A prosthetic finger has two segments. This rigid link ties the outer one to the palm, so that it curls as the knuckle bends 90°.
- Datum: knuckle axis; x along it, y to the back, z to the tip, finger straight.
- Foot pivot: y -10, z -8.5, in a fixed fork 5 mm wide, x -3.5 to 1.5, on a 4.46 mm sleeve.
- Head pivot: y 8.5, z 39.5, on the fingertip's eye, 3.6 mm thick, centred on x 0. A sleeve 4.46 × 7 mm and an M3 screw join them.
- In the way: the knuckle barrel, radius 4.3 round the datum, x -7.4 to 0.6; and the fingertip's joint at y -5, z 47, radius 4.1.
- The finger's side wall begins at x 2 over the middle of the span.
- Load: 23 N in compression, when the open pad is pushed back with 10 N.
- Splashes and sweat. 200 a year.

The pivots are 51.4 mm apart, and a straight bar of the same thickness would foul the knuckle barrel, and the fingertip's joint when the finger is shut. The link therefore bows: it clears the barrel by about 0.5 mm at the closest, some 2 mm above the datum, and swings to the back farther up.

Its section is round, about 4.6 mm across. At 23 N the bow of some 2.5 mm adds only about 60 N mm of bending, under 10 MPa in all, so PA12 is enough.

The foot is a plain eye 4.6 mm thick, reamed to 4.5 mm to run on the sleeve, with 0.2 mm on each side. The head is a fork with a 4 mm slot. One cheek holds an insert and the other is reamed for the sleeve, so the screw clamps brass and the fork is not squeezed.

It is made by nylon powder printing on its side, in black powder, which needs no paint on a rubbing piece.

The model, in build123d:

```python
"""Finger link."""

import math
from types import SimpleNamespace
from build123d import *

PLAY = 0.2
LEAD_IN, BORE_EDGE, FLARE = 0.3, 0.15, 0.5  # chamfer on each pin's nose and hole's mouth; on a running bore; on a fork's prongs
EYE_R = 3.7
SHORT_LUG = 3
INSERT_D = 4
BORE_D = 4.5  # an eye that runs on a sleeve: reamed after printing, so never smaller than this
LONG = 7
PROUD = 0.2
EYE_BORE = 3
SEAT_D = 5


def fork(middle, slot, side, play=PLAY, pin=LONG):
    """From where to where along x the parts of a forked pivot lie. A long sleeve goes in from that side, through prong and eye, and seats on the insert in the lug."""
    seat = middle - side * slot / 2
    span = lambda a, b: tuple(sorted((seat + side * a, seat + side * b)))
    return SimpleNamespace(middle=middle, side=side, head=seat + side * pin, lug=span(-SHORT_LUG, 0), slot=span(0, slot), eye=span(play, slot - play), prong=span(slot, pin - PROUD), whole=span(-SHORT_LUG, pin - PROUD))


FOOT_FORK = fork(-1, 5, -1)
# The link takes foot, head, head_fork, link, link_eye and fork_depth; the rest shapes the finger's inner segment and its drive
FINGER = SimpleNamespace(
    rod=(9, -10.5), rear=(9, -52.7), foot=(-10, -8.5), middle=(-5, 47), head=(8.5, 39.5), head_fork=fork(0, 4, 1),
    segment=[(-5, -3.6, 5.6, -9, 11.6, 4), (0.5, -7, 7.3, -10, 12, 3.6), (8, -7.5, 7.7, -12, 11.8, 3.4), (19, -7.7, 7.8, -13.7, 11.6, 3.4), (30, -7.8, 7.8, -13, 11.4, 3.4), (41.5, -7.6, 7.6, -11.2, 11, 3.4)],
    front=[(6, -6), (5.3, 1.6), (3.4, 4.3), (-7.4, 14), (-12, 16), (-15, 21)],  # the inner segment's underside
    mouth=[(1.5, 43), (-4.6, 28), (-4.3, 21), (7, 21), (10, 28.5), (16, 30)],  # the inner segment's opening, through which the link passes
    passage=[(-16, 15), (-10.8, 19), (-4.6, 28), (7.4, 22), (4.4, 8), (4.4, 0), (-16, 0)],  # the link's way in from the side
    groove=[(-10.6, 16), (-7.2, 27), (-2, 43), (6, 43), (6, 16)],  # takes the link when the finger is shut
    link=[(-8.5, -3, 1, -12.3, -7.7, 2), (0, -3.4, 1, -9.8, -5.2, 2), (10, -4.2, 0.4, -4.8, -0.2, 2), (19, -4.6, 0, 0.4, 5, 2), (25, -4.9, 1, 3.3, 7.9, 2.2), (32, -4.8, 4.2, 5.5, 10.1, 2.8), (39.5, -4.6, 4.4, 6.2, 10.8, 3.4)],
    neck=[(-8.9, 47), (-8.9, 42.8), (-10, 41), (-10, 38), (-3.8, 38), (-2.2, 42.5), (-1.2, 47)], link_eye=FOOT_FORK.eye, fork_depth=6.5, tongue=(19, 29), tongue_from=2.5)


def flowing(rows, count):
    """Rows at even steps, on smooth curves through the given ones that never overshoot them."""
    rows = [(*r[:5], *(r[5] if isinstance(r[5], tuple) else [r[5]] * 4)) for r in rows]
    steps = [math.hypot(b[0] - a[0], max(abs(v - u) for u, v in zip(a[1:5], b[1:5]))) for a, b in zip(rows, rows[1:])]
    rates = [[(v - u) / h for u, v in zip(a, b)] for a, b, h in zip(rows, rows[1:], steps)]
    slopes = [rates[0], *([2 * p * q / (p + q) if p * q > 0 else 0 for p, q in zip(a, b)] for a, b in zip(rates, rates[1:])), rates[-1]]
    out = []
    for i in range(count):
        s, k = i * sum(steps) / (count - 1), 0
        while k < len(steps) - 1 and s > steps[k]:
            s, k = s - steps[k], k + 1
        t, h = s / steps[k], steps[k]
        out.append([(1 + 2 * t) * (1 - t) ** 2 * a + t * (1 - t) ** 2 * h * p + t * t * (3 - 2 * t) * b + t * t * (t - 1) * h * q for a, b, p, q in zip(rows[k], rows[k + 1], slopes[k], slopes[k + 1])])
    return out


def round_points(row, count):
    """Points round the section of one row, from the middle of its back."""
    z, x0, x1, y0, y1, *fullness = row
    points = []
    for k in range(count):
        turn = (90 + 360 * k / count) % 360
        c, s, n = math.cos(math.radians(turn)), math.sin(math.radians(turn)), fullness[int(turn // 90)]
        r = (abs(c) ** n + abs(s) ** n) ** (-1 / n)
        points.append(Vector((x0 + x1) / 2 + (x1 - x0) / 2 * r * c, (y0 + y1) / 2 + (y1 - y0) / 2 * r * s, z))
    return points


def closed(points):
    return Wire([Edge.make_spline(points, periodic=True, parameters=list(range(len(points) + 1)))])


def sculpted(rows, count=14, points=20, wall=0):
    """A smooth solid along z through its rows; with a wall, the room inside it."""
    rings = [round_points(row, points) for row in flowing(rows, count)]
    if wall:
        inner = []
        for i, ring in enumerate(rings):
            below, above = rings[max(i - 1, 0)], rings[min(i + 1, count - 1)]
            normals = [(ring[(k + 1) % points] - ring[k - 1]).cross(above[k] - below[k]).normalized() for k in range(points)]
            past = Vector(0, 0, (i == count - 1) - (i == 0))
            inner.append([p - Vector(n.X, n.Y) * (wall / (n.X ** 2 + n.Y ** 2)) + past for p, n in zip(ring, normals)])
        rings = inner
    return Solid.make_loft([closed(ring) for ring in rings])


def outline(points, radius=0, corners=None, discs=()):
    """A polygon with rounded corners (all, or those at the points given), joined with discs (centre, radius)."""
    with BuildSketch(mode=Mode.PRIVATE) as sketch:
        if points:
            area = sum(a[0] * b[1] - a[1] * b[0] for a, b in zip(points, [*points[1:], points[0]]))
            Polygon(*(points if area > 0 else points[::-1]), align=None)
        if radius:
            fillet([v for v in sketch.vertices() if corners is None or any(math.dist((v.X, v.Y), c) < 0.01 for c in corners)], radius)
        for centre, r in discs:
            with Locations(centre):
                Circle(r)
    return sketch.sketch


def plate(sketch, x0, x1, edge=0, at=Location(), plane=Plane.YZ):
    """A side view drawn out from x0 to x1, with its two rims rounded."""
    with BuildPart(mode=Mode.PRIVATE) as part:
        extrude(plane.offset(x0) * sketch, amount=x1 - x0, dir=plane.z_dir)
        if edge:
            sides = part.faces().filter_by(plane)
            fillet([e for face in sides for e in face.edges()], edge)
    return part.part.moved(at)


def disc(centre, r):
    return outline((), discs=[(centre, r)])


def across(pin, x, way=1):
    """The place on a pin's axis at x, its z pointing along way * x."""
    return Pos(x, *pin) * Rot(0, 90 * way, 0)


def hole(place, d, depth, through=True):
    """A hole from a place along its z, with a lead-in at each mouth."""
    r, edge = d / 2, BORE_EDGE if d in (BORE_D, SEAT_D, EYE_BORE) else LEAD_IN
    end = [(r, depth - edge), (r + edge, depth), (0, depth)] if through else [(r, depth), (0, depth)]
    with BuildPart(mode=Mode.PRIVATE) as part:
        revolve(Plane.XZ * outline([(0, 0), (r + edge, 0), (r, edge), *end]), Axis.Z)
    return part.part.moved(place)


def bore(pin, d, x0, x1):
    return hole(across(pin, x0), d, x1 - x0)


def flare(pin, slot, turn, r=EYE_R):
    """The lead-in of a fork, whose mouth faces turn degrees from z toward -y."""
    x0, x1 = slot
    funnel = [(x0 + FLARE / 2, r - 3 * FLARE), (x1 - FLARE / 2, r - 3 * FLARE), (x1 + 1.5 * FLARE, r + FLARE), (x0 - 1.5 * FLARE, r + FLARE)]
    return plate(outline(funnel), -r, r, at=Pos(0, *pin) * Rot(turn, 0, 0), plane=Plane.XZ)


def fork_holes(pin, f, turn, r=EYE_R, lug=None):
    return [bore(pin, INSERT_D, *(lug or f.lug)), bore(pin, BORE_D, *f.prong), flare(pin, f.slot, turn, r)]


def cut(*solids):
    add(list(solids), mode=Mode.SUBTRACT)


d = FINGER
foot_hole = BORE_D

z, (x0, x1) = d.head[1], d.head_fork.slot
with BuildPart() as part:
    add(sculpted(d.link, 20, 16))
    add(plate(disc(d.foot, EYE_R), *d.link_eye, 0.3))
    add(plate(disc(d.head, EYE_R), *d.head_fork.whole, 0.3))
    slot = [(x0, z - d.fork_depth), (x1, z - d.fork_depth), (x1, z + 8), (x0, z + 8)]
    cut(plate(outline(slot, 1.5, slot[:2]), -20, 20, plane=Plane.XZ))
    cut(bore(d.foot, foot_hole, *d.link_eye), *fork_holes(d.head, d.head_fork, 0))

result = part.part
```
